Two of these hang below each driven post of a rail gantry, one on each side, and hold the wheel axle's bearings.

Take the axle's centre as datum. The post is 120 mm square, centred above it, and its lower end is 58 mm up. The floor is 62 mm down. Each bearing is a two-bolt flange unit: M10 bolts 90 mm apart on a line leaning 25 degrees from level, a round housing of 60 mm, and ears of 11.5 mm radius round the bolts. The bearing's middle stands 15 mm out from the face it sits on.

The axle is pushed in from the side with its keys already fitted, and sweeps a 32 mm circle. The worst load is 2,300 N upward at one bearing. 480 a year; mud and cement dust.

The plate has to reach from the post's side to below the bearing. I make it as wide as the post, 120 mm, and run it from 35 mm below the axle to 118 above. That leaves 60 mm of overlap on the post for welding, and 4.5 mm of plate under the lowest ear.

The bearing stands off the plate, so it bends it: 2,300 N x 20 mm = 46 N m. A 9.53 mm plate, 109 wide beside the upper bolt hole, has about 1,650 mm³, which gives 28 MPa in S235.

The middle hole is 34 mm, so the axle goes through with its keys in place. Two 11 mm holes on the slanted line take the M10 bolts. Laser cutting makes the outline and all three holes in one setting, which keeps the bolts true to the axle. The corners are rounded by 2 mm.

CAD program (build123d, mm):

```python
"""Drive cheek."""

import math
from collections import namedtuple
from build123d import *

ENDS = (-1, 1)  # the two bolts, one on each side of the axle
Tube = namedtuple("Tube", "w h wall r")
POST_TUBE = Tube(120, 120, 3, 6)
PLATE = 9.53
Thread = namedtuple("Thread", "pitch flats head nut thin washer clear")
M = {4: Thread(0.7, 7, 2.8, 3.2, 2.2, (4.3, 9, 0.8), 4.5), 5: Thread(0.8, 8, 3.5, 4.7, 2.7, (5.3, 10, 1), 5.5),
     6: Thread(1, 10, 4, 5.2, 3.2, (6.4, 12, 1.6), 6.6), 8: Thread(1.25, 13, 5.3, 6.8, 4, (8.4, 16, 1.6), 9),
     10: Thread(1.5, 16, 6.4, 8.4, 5, (10.5, 20, 2), 11), 12: Thread(1.75, 18, 7.5, 10.8, 6, (13, 24, 2.5), 13.5),
     14: Thread(2, 21, 8.8, 12.8, 7, (15, 28, 2.5), 15.5), 16: Thread(2, 24, 10, 14.8, 8, (17, 30, 3), 17.5),
     20: Thread(2.5, 30, 12.5, 18, 10, (21, 37, 3), 22)}
CHEEK_TOP = 180
DRIVE_CHEEK_FOOT = 27
STRIP_T = 6
RAIL_BAR = 16
TREAD_D = 80
AXLE_Z = STRIP_T + RAIL_BAR + TREAD_D / 2
FLANGE_BOLTS, FLANGE_TILT, FLANGE_EAR_T, AXLE_PASS_D = 90, 25, 11, 34  # UCFL204
Block = namedtuple("Block", "bore height length bolts width foot housing ring ring_w short bolt")
UCFL204 = Block(20, 15, 113, FLANGE_BOLTS, 25.5, FLANGE_EAR_T, 60, 30, 31, 12.7, 10)
FLANGE_HOLES = [(s * FLANGE_BOLTS / 2 * math.cos(math.radians(FLANGE_TILT)), s * FLANGE_BOLTS / 2 * math.sin(math.radians(FLANGE_TILT)))
                for s in ENDS]
foot = DRIVE_CHEEK_FOOT
holes = [((0, 0), AXLE_PASS_D), *[(at, M[UCFL204.bolt].clear) for at in FLANGE_HOLES]]

with BuildPart() as part:
    with BuildSketch() as outline:
        with Locations((0, (CHEEK_TOP + foot) / 2 - AXLE_Z)):
            Rectangle(POST_TUBE.h, CHEEK_TOP - foot)
        fillet(outline.vertices(), 2)
    extrude(amount=PLATE)
    for at, d in holes:
        with Locations(at):
            Hole(d / 2)

result = part.part
```
